Inside a water-fed laboratory machine, the 230 V terminals of an appliance inlet need shutting in against hands and spray; 200 a year. Taking the inlet's centre line as x = 0, the floor as z = 0 and the inner face of the upright rear panel as y = 0 (y forward), the inlet's body spans x ±24 and z 18 to 46 with terminals to y 31, two earth studs stand at x 45 and 70, z 48, and only a 7 mm sheathed cable leaves, forward at x -21.5, z 8.5. The floor, of painted steel, offers M4 threads at x -44 and 94, y 36.5 and is earthed; a beam passes at z 62, and another earth stud at x 120 must stay outside.

The cover must need a tool to remove, leave no way to a live terminal, and be earthed if a wire comes loose. A folded box of 1.2 mm galvanised sheet does this: the zinc needs no paint, and the two floor screws bond it to earth, for which the floor's paint must be kept off their threads and from under the feet.

It is 120 mm wide and 60 mm high, 2 mm under the beam, and takes in the inlet and both near earth studs. Its front stands 74.5 mm from the panel, which leaves over 40 mm ahead of the terminals for the cores to turn.

One strip bends into feet, sides and roof, and a front flap folds down from the roof. At its corners a gap of 1.2 mm remains, with a notch some 2 mm across at the top of each, too narrow for a finger, so they need no weld. The open back stops 0.5 mm short of the panel, and the flap 0.3 mm above the floor. Left open, these gaps let spray in, and through a front corner it can fly straight to a live terminal. A bead of neutral-cure silicone, which doesn't attack the zinc, therefore closes them as the cover is fitted: the back edge gets its bead, down to the floor, before the cover is pushed up to the panel; both corners, notches included, and the flap's lower edge get theirs once the screws are tight. It must be kept from under the feet, where it would spoil the bond to earth. The cable leaves through an 11 mm hole, sized for a grommet that keeps the cut edge off the sheath. The grommet's 8 mm bore leaves 0.5 mm all round the sheath, which is filled with silicone too. Whoever takes the cover off has to cut the silicone as well as undo the screws, and lay it afresh afterwards.

CAD program (build123d, mm):

```python
"""Mains cover, in the machine's axes: the brief's datum lies at (-480, 214.5, 52), and y runs rearward here."""

from build123d import *

Y = Vector(0, 1, 0)
Z = Vector(0, 0, 1)
UP = (Align.CENTER, Align.CENTER, Align.MIN)
SIDES = (1, -1)  # signs for the left and the right foot
CLEAR = {3: 3.4, 4: 4.5, 5: 5.5, 6: 6.6}
FOOT_H = 20
TUBE = 30
BASE = FOOT_H + TUBE
THICK, PANEL, THIN = 2, 1.5, 1.2  # sheet gauges
FLOOR = BASE + THICK
SERVICE_Y = 216
MAINS_COVER_X, MAINS_COVER_Y, MAINS_COVER_TOP, MAINS_COVER_FOOT = (-515, -395), 140, 112, 16
MAINS_GROMMET, MAINS_GROMMET_HOLE = (-501.5, 60.5), 11  # x, z


def at(point, z_dir=Z, x_dir=None):
    """A place whose z points along z_dir."""
    return Location(Plane(point, z_dir=z_dir, x_dir=x_dir) if x_dir else Plane(point, z_dir=z_dir))


def outline(points):
    """A face through points; a third number rounds that corner."""
    if sum(a[0] * b[1] - b[0] * a[1] for a, b in zip(points, points[1:] + points[:1])) < 0:
        points = points[::-1]
    with BuildSketch() as face:
        Polygon(*[p[:2] for p in points], align=None)
        for x, y, r in (p for p in points if len(p) > 2):
            fillet(face.vertices().sort_by_distance((x, y, 0))[0], r)
    return face.sketch


def fold(points, t, r=None):
    """The section of a folded sheet that lies to the left of points; a third number is that bend's own inside radius."""
    ways = [(Vector(b[:2]) - Vector(a[:2])).normalized() for a, b in zip(points, points[1:])]
    near, far = [], []
    for p, before, after in zip(points, ways[:1] + ways, ways + ways[-1:]):
        q = Vector(p[:2]) + Z.cross(before + after) * (t / (1 + before.dot(after)))
        turn, inside = before.cross(after).Z, p[2] if len(p) > 2 else r or t
        near.append((*p[:2], inside + t * (turn > 0)) if abs(turn) > 1e-6 else p[:2])
        far.append((q.X, q.Y, inside + t * (turn < 0)) if abs(turn) > 1e-6 else (q.X, q.Y))
    return outline(near + far[::-1])


def flange(start, end, inward, rise, leg, t):
    """A flange bent square from a plate; start to end is its outer corner."""
    start, end = sorted((Vector(start), Vector(end)), key=lambda p: p.dot(inward.cross(rise)))
    with BuildPart() as part:
        with BuildSketch(Plane(start, x_dir=inward, z_dir=inward.cross(rise))):
            add(fold([(0, leg), (0, 0), (2 * t + 1, 0)], t))
        extrude(amount=(end - start).length)
    return part.part


def rod(points, along, d, length, mode=Mode.ADD):
    """Cylinders that start at points."""
    with Locations(*[at(p, along) for p in points]):
        Cylinder(d / 2, length, align=UP, mode=mode)


def bore(points, along, d, depth):
    """Holes that start at points."""
    rod(points, along, d, depth, Mode.SUBTRACT)


def block(x, y, z, mode=Mode.ADD):
    """A box between two values of each of x, y and z."""
    with Locations((sum(x) / 2, sum(y) / 2, sum(z) / 2)):
        Box(*[abs(b - a) for a, b in (x, y, z)], mode=mode)


def facing_rear(y):
    """The plane at y, with x and z as its axes; it extrudes toward the front."""
    return Plane.XZ.offset(-y)


MAINS_COVER_FEET = [(x - s * (MAINS_COVER_FOOT / 2 + 1), (MAINS_COVER_Y + SERVICE_Y) / 2) for x, s in zip(MAINS_COVER_X, SIDES)]

t, (left, right), top, rear = THIN, MAINS_COVER_X, MAINS_COVER_TOP, SERVICE_Y - PANEL - 0.5
with BuildPart() as cover:
    with BuildSketch(facing_rear(rear)):
        add(fold([(right + MAINS_COVER_FOOT, FLOOR + t), (right, FLOOR + t), (right, top), (left, top), (left, FLOOR + t), (left - MAINS_COVER_FOOT, FLOOR + t)], t))
    extrude(amount=rear - MAINS_COVER_Y - 2 * t)
    add(flange((left + 2 * t + 0.3, MAINS_COVER_Y, top), (right - 2 * t - 0.3, MAINS_COVER_Y, top), Y, -Z, top - FLOOR - 0.3, t))
    block((left + 0.3, right - 0.3), (MAINS_COVER_Y, MAINS_COVER_Y + t), (FLOOR + 0.3, top - 3 * t))  # widens the flap to lap the sides' ends, 1.2 clear of them; silicone fills the gap
    bore([(x, y, FLOOR) for x, y in MAINS_COVER_FEET], Z, CLEAR[4], t)
    bore([(MAINS_GROMMET[0], MAINS_COVER_Y, MAINS_GROMMET[1])], Y, MAINS_GROMMET_HOLE, t)

result = cover.part
```
